Please design the planet carrier for the three fast stages of a gearbox; all three use the same part, so 6,000 a year.

On one side it carries three planets, 8 mm wide, on hardened 5 mm pins (m6, 5.004 to 5.012 mm) 13.5 mm from the axis. In its centre sits the sun that drives the following stage, on a shank 9.02 mm across with flats 6.52 apart and 5.5 mm long, entering from the other side. That side also rubs on a thrust washer. Around it is a fixed ring gear, 42.2 mm across its tooth tips. The carrier has no bearing of its own and floats with its gears.

The slowest of the three passes 16 N m at the current limit and 27 N m in an unlimited stall. Its thickness counts three times in the length of the drive.

A plain disc is enough, parted from tempered 42CrMo4 bar. At 41 mm across it clears the ring's teeth by 0.6 mm a side, so it can float until the three planets share the load.

Thickness is a balance between length and hold on the pins. In a stall each pin takes 27 / 0.0135 / 3 = 670 N at the middle of its planet, outside the disc. At 6 mm thick, less the countersink and the pin's 0.4 mm chamfer, the disc gives 5.3 mm of seat. The peak pressure in the hole is then about 230 MPa, and the sun's 5.5 mm shank fits inside. The pin holes have a small countersink and need only a light press. At 4.98 mm they would be 0.024 to 0.032 mm tight on m6 pins, a heavy press that can stretch the holes past their yield. So they are reamed to 5 K7, between 4.991 and 5.003 mm, which is 0.001 to 0.021 mm tight. The tightest pairs may still just reach yield at the hole's skin, which costs no hold.

The centre hole is broached, 9 mm with flats 6.5 apart. These flats are the weak spot. Pressure gathers at their edges: about 450 MPa at 16 N m, and 770 in a stall, which may mark them. A stall test should settle it.

CAD program (build123d, mm):

```python
"""Carrier."""

from build123d import *

EDGE_BREAK = 0.3
GEAR_MODULE = 0.6
RING_TEETH = 72
SUN_TEETH = 18
PLANETS = 3
PIN = (5, 14)
PIN_HOLE_D = 4.997  # the middle of 5 K7, reamed: a light press on m6 pins
PLANET_TEETH = (RING_TEETH - SUN_TEETH) // 2
ORBIT = GEAR_MODULE * (SUN_TEETH + PLANET_TEETH) / 2
CARRIER_D = 41
CARRIER_T = 6
SHANK_D = 9
SHANK_FLATS = 6.5


def turned(*points, mode=Mode.ADD):
    """Revolves a half section about Z. A point is (r, z), or (r, z, chamfer)."""
    with BuildSketch(Plane.XZ) as half:
        Polygon(*[p[:2] for p in points], align=None)
        for r, z, size in (p for p in points if len(p) == 3):
            chamfer(half.vertices().sort_by_distance((r, z, 0))[0], size)
    return revolve(half.sketch, Axis.Z, mode=mode)


def shank_outline(d, flats):
    with BuildSketch(mode=Mode.PRIVATE) as outline:
        Circle(d / 2)
        Rectangle(2 * d, flats, mode=Mode.INTERSECT)
    return outline.sketch.face()


with BuildPart() as carrier:
    turned((0, 0), (CARRIER_D / 2, 0, EDGE_BREAK), (CARRIER_D / 2, CARRIER_T, EDGE_BREAK), (0, CARRIER_T))
    extrude(shank_outline(SHANK_D, SHANK_FLATS), CARRIER_T, mode=Mode.SUBTRACT)
    with Locations((0, 0, CARRIER_T)), PolarLocations(ORBIT, PLANETS):
        CounterSinkHole(PIN_HOLE_D / 2, PIN[0] / 2 + EDGE_BREAK, counter_sink_angle=90)

result = carrier.part
```
